Two arms stand on this cover of a vacuum robot's turning body, each tilting its bearing with about 20 N m. From the axis and top face (y back), the 70 mm bearings seat at x ±65, z −9, with six M3 screws on a 57 mm circle, and 51 mm pulleys are lowered through; the body below meets it at z −37 with a 193.9 mm lip 2.8 mm high and M5 screws at (±70, ±52); belt tensioners 14 mm wide slide 9.5 mm along y under z −11 at x ±32.5, held by two screws each from above and pushed by M4 screws from behind. Flush lids, 3 mm thick and 53.6 mm wide, cover the middle from y −27 to 95 with M3 screws at (±22.5, 20) and (±9, 87), 5 mm stop pins at ±(47.3, 38.1) take 0.29 kN, the arms sweep 1 mm above, bakes reach 80 °C, and 150 are needed yearly.

The bearings fix the main sizes. Their seats reach 65 + 35 = 100 mm from the axis, so a diameter of 204 mm leaves 2 mm of wall outside them. The roof is 15 mm thick: 9 mm for the seat and 6 mm for the M3 threads under it. Openings of 51.5 mm let the pulleys through.

The cap is turned from 6061-T6 and hollowed. Both seats are then bored in one set-up, which keeps them 130 mm apart and parallel.

Between the seats 60 mm of roof remain. The lids' recess takes 54 of them and is 3 mm deep, because anything proud by more than 1 mm would meet the arms. An opening 38 mm wide below it gives access to belts and wires.

The tensioners run in grooves 14.2 mm wide, with long slots for their screws. The M4 pushing screws enter through the back wall, so belts can be tensioned with both arms on. A 194 mm bore in the underside centres the cover on the lip.

The part in CadQuery (millimetres):

```python
"""Turret. z = 0 is its top."""

import math
import cadquery as cq

SHOULDER_X = 65
DOWEL_SEAT = 4.97
STEP_Z = (524, 564)
TURRET_D, TURRET_TOP = 204, 601
TURRET_ROOM = 160
TURRET_PILOT = (194, 3)
TURRET_SCREWS = (140, 104)  # under the shoulders
HATCH_W, HATCH_Y, HATCH_T, HATCH_SCREWS = 54, (0, 68), 3, [(-22.5, 20), (22.5, 20)]  # y: the middles of its round ends
HATCH_OPENING, SERVICE_SCREWS = (38, (-20, 78)), [(-9, 87), (9, 87)]  # the round lid at the back lifts out between the arms
TURRET_TEETH = 30
TURRET_BELT = 285
PULLEY_OPENING = 51.5
TENSIONER_W = 14
TENSIONER_T = 12
TENSIONER_TAIL = 47
TENSIONER_SCREWS = (16, 40)
GUIDE_SCREW = dict(head=9, high=4, shoulder=5, length=6, m=4, thread=8, play=0.05)  # it holds the slide up and lets it run
TENSIONER_TRAVEL = (-2.5, 7)
JACK_THREAD = 12
JOINT_BEARING = dict(bore=20, outside=70, width=12, pitch=41.5, roller=4.8)
JOINT_OUTER_CIRCLE = 57
JOINT_SEAT = 9
JOINT_ROOF = 15
IDLER_ROOF = 11
STOP_R = 42
STOP_ANGLE = 115
IDLER_D = 22
PITCH = 5
BELT_BACK = 1.17
CLEARANCE = {1.6: 1.8, 2: 2.4, 3: 3.4, 4: 4.5, 5: 5.5, 6: 6.6}
COARSE = {1.6: 0.35, 2: 0.4, 3: 0.5, 4: 0.7, 5: 0.8, 6: 1, 10: 1.5}
COUNTERBORE = {2: 4.2, 3: 5.8, 4: 7.5, 5: 9.5, 6: 11}
SINK = {3: 4.5, 4: 4.4, 5: 6, 6: 6.5}  # the usual depth of a counterbore


def circle(d, count, start=0):
    return [(d / 2 * math.cos(a), d / 2 * math.sin(a)) for a in (math.radians(start + 360 * k / count) for k in range(count))]


def about(centre, points):
    return [(centre[0] + x, centre[1] + y) for x, y in points]


def tap(m, depth):
    """A blind thread; its core hole runs two pitches further."""
    core, end = m - COARSE[m], -depth - 2 * COARSE[m]
    profile = [(0, 0), (m / 2, 0), (m / 2, -depth), (core / 2, -depth), (core / 2, end), (0, end - 0.3 * core)]
    return cq.Workplane("XZ").polyline(profile).close().revolve(360, (0, 0, 0), (0, 1, 0))


def pitch_r(teeth):
    return teeth * PITCH / (2 * math.pi)


def belt_length(wheels):
    """The pitch line, anticlockwise round wheels (x, y, radius; negative on the belt's back)."""
    normals, length = [], 0
    for (x0, y0, r0), (x1, y1, r1) in zip(wheels, wheels[1:] + wheels[:1]):
        centres = math.hypot(x1 - x0, y1 - y0)
        normals.append(math.atan2(y1 - y0, x1 - x0) - math.acos((r0 - r1) / centres))
        length += math.sqrt(centres ** 2 - (r0 - r1) ** 2)
    for k, (_, _, r) in enumerate(wheels):
        length += abs(r) * ((math.copysign(1, r) * (normals[k] - normals[k - 1])) % math.tau)
    return length


def two_wheels(teeth, second):
    return [(0, 0, pitch_r(teeth[0])), (*second, pitch_r(teeth[1]))]


def idled_wheels(teeth, centres, length, idler_x):
    """Root pulley, tip pulley, and the idler where it takes up a belt of that length."""
    y0, y1 = 0, 2 * IDLER_D
    for _ in range(30):
        y = (y0 + y1) / 2
        wheels = two_wheels(teeth, (centres, 0)) + [(idler_x, y, -IDLER_D / 2 - BELT_BACK)]
        y0, y1 = (y, y1) if belt_length(wheels) > length else (y0, y)
    return wheels


TURRET_WHEELS = idled_wheels((TURRET_TEETH, TURRET_TEETH), SHOULDER_X, TURRET_BELT, SHOULDER_X / 2)
SHOULDERS = [(SHOULDER_X, 0), (-SHOULDER_X, 0)]
STOP_X = SHOULDER_X + STOP_R * math.cos(math.radians(STOP_ANGLE))
STOP_Y = STOP_R * math.sin(math.radians(STOP_ANGLE))
STOP_PINS = [(-STOP_X, -STOP_Y), (STOP_X, STOP_Y)]
TURRET_IDLERS = [(side * TURRET_WHEELS[2][0], round(TURRET_WHEELS[2][1], 2)) for side in (-1, 1)]
TENSIONER_WAY = (round(TURRET_IDLERS[0][1] + TENSIONER_TRAVEL[0], 1), round(TURRET_IDLERS[0][1] + TENSIONER_TAIL + TENSIONER_TRAVEL[1]))
GUIDE_SLOTS, CLAMP_SLOTS = ([(x, round(y + along + sum(TENSIONER_TRAVEL) / 2, 1)) for x, y in TURRET_IDLERS] for along in TENSIONER_SCREWS)
GUIDE_SINK = IDLER_ROOF - GUIDE_SCREW["length"] + GUIDE_SCREW["play"]
JACK_Z = -IDLER_ROOF - TENSIONER_T / 2
JACK_MOUTHS = [(x, JACK_Z) for x, _ in TURRET_IDLERS]

z0 = STEP_Z[1] - TURRET_TOP
under = cq.Workplane("XY", origin=(0, 0, z0))

# Body, with the pilot and the room for the pulleys cut from below
turret = (
    cq.Workplane("XY")
    .circle(TURRET_D / 2)
    .extrude(z0)
    .faces(">Z")
    .edges()
    .chamfer(1)
    .cut(under.circle(TURRET_PILOT[0] / 2).extrude(TURRET_PILOT[1]))
    .cut(under.circle(TURRET_ROOM / 2).extrude(-JOINT_ROOF - z0))
    .cut(under.pushPoints(SHOULDERS).circle(JOINT_OUTER_CIRCLE / 2 + 3).extrude(-JOINT_ROOF - z0))
)

# Seats for the outer rings of the joint bearings
turret = (
    turret.pushPoints(SHOULDERS)
    .circle(JOINT_BEARING["outside"] / 2)
    .cutBlind(-JOINT_SEAT)
    .pushPoints(SHOULDERS)
    .circle(PULLEY_OPENING / 2)
    .cutBlind(-JOINT_ROOF)
)
for shoulder in SHOULDERS:
    turret = turret.pushPoints(about(shoulder, circle(JOINT_OUTER_CIRCLE, 6, 30))).hole(3, JOINT_ROOF)

# Hatch
opening_w, opening_y = HATCH_OPENING
opening = (
    cq.Workplane("XY")
    .box(opening_w, opening_y[1] - opening_y[0], JOINT_ROOF)
    .edges("|Z")
    .fillet(12)
    .translate((0, sum(opening_y) / 2, -JOINT_ROOF / 2))
)
turret = (
    turret.pushPoints([(0, sum(HATCH_Y) / 2)])
    .slot2D(HATCH_Y[1] - HATCH_Y[0] + HATCH_W, HATCH_W, 90)
    .cutBlind(-HATCH_T)
    .cut(opening)
)

# Ways of the tensioners
way_r, corner_r = (TENSIONER_W + 0.2) / 2, 3.5
for x, _ in TURRET_IDLERS:
    way = (
        under.moveTo(x - way_r, TENSIONER_WAY[0])
        .threePointArc((x, TENSIONER_WAY[0] - way_r), (x + way_r, TENSIONER_WAY[0]))
        .lineTo(x + way_r, TENSIONER_WAY[1] - corner_r)
        .tangentArcPoint((-corner_r, corner_r))
        .lineTo(x - way_r + corner_r, TENSIONER_WAY[1])
        .tangentArcPoint((-corner_r, -corner_r))
        .close()
        .extrude(-IDLER_ROOF - z0)
    )
    turret = turret.cut(way)

for spots, wide, deep in ((CLAMP_SLOTS, CLEARANCE[4], JOINT_ROOF), (CLAMP_SLOTS, COUNTERBORE[4], SINK[4]),
                          (GUIDE_SLOTS, CLEARANCE[5], JOINT_ROOF), (GUIDE_SLOTS, COUNTERBORE[5], GUIDE_SINK)):
    turret = (
        turret.pushPoints(spots)
        .slot2D(TENSIONER_TRAVEL[1] - TENSIONER_TRAVEL[0] + wide, wide, 90)
        .cutBlind(-deep)
    )

# Jack screws, reached from the back
jack = cq.Workplane("XZ", origin=(0, TENSIONER_WAY[1] + JACK_THREAD, 0))
turret = (
    turret.cut(jack.pushPoints(JACK_MOUTHS).circle(4 / 2).extrude(JACK_THREAD))
    .cut(jack.pushPoints(JACK_MOUTHS).circle(CLEARANCE[5] / 2).extrude(-TURRET_D))
)

# Screws and stop pins
for x, y in SERVICE_SCREWS:
    turret = turret.cut(tap(3, 6.5).translate((x, y, -HATCH_T)))
turret = (
    turret.pushPoints(HATCH_SCREWS)
    .hole(3, JOINT_ROOF)
    .pushPoints(STOP_PINS)
    .hole(DOWEL_SEAT, JOINT_ROOF)
    .rarray(*TURRET_SCREWS, 2, 2)
    .cboreHole(CLEARANCE[5], COUNTERBORE[5], SINK[5])
)

result = turret
```
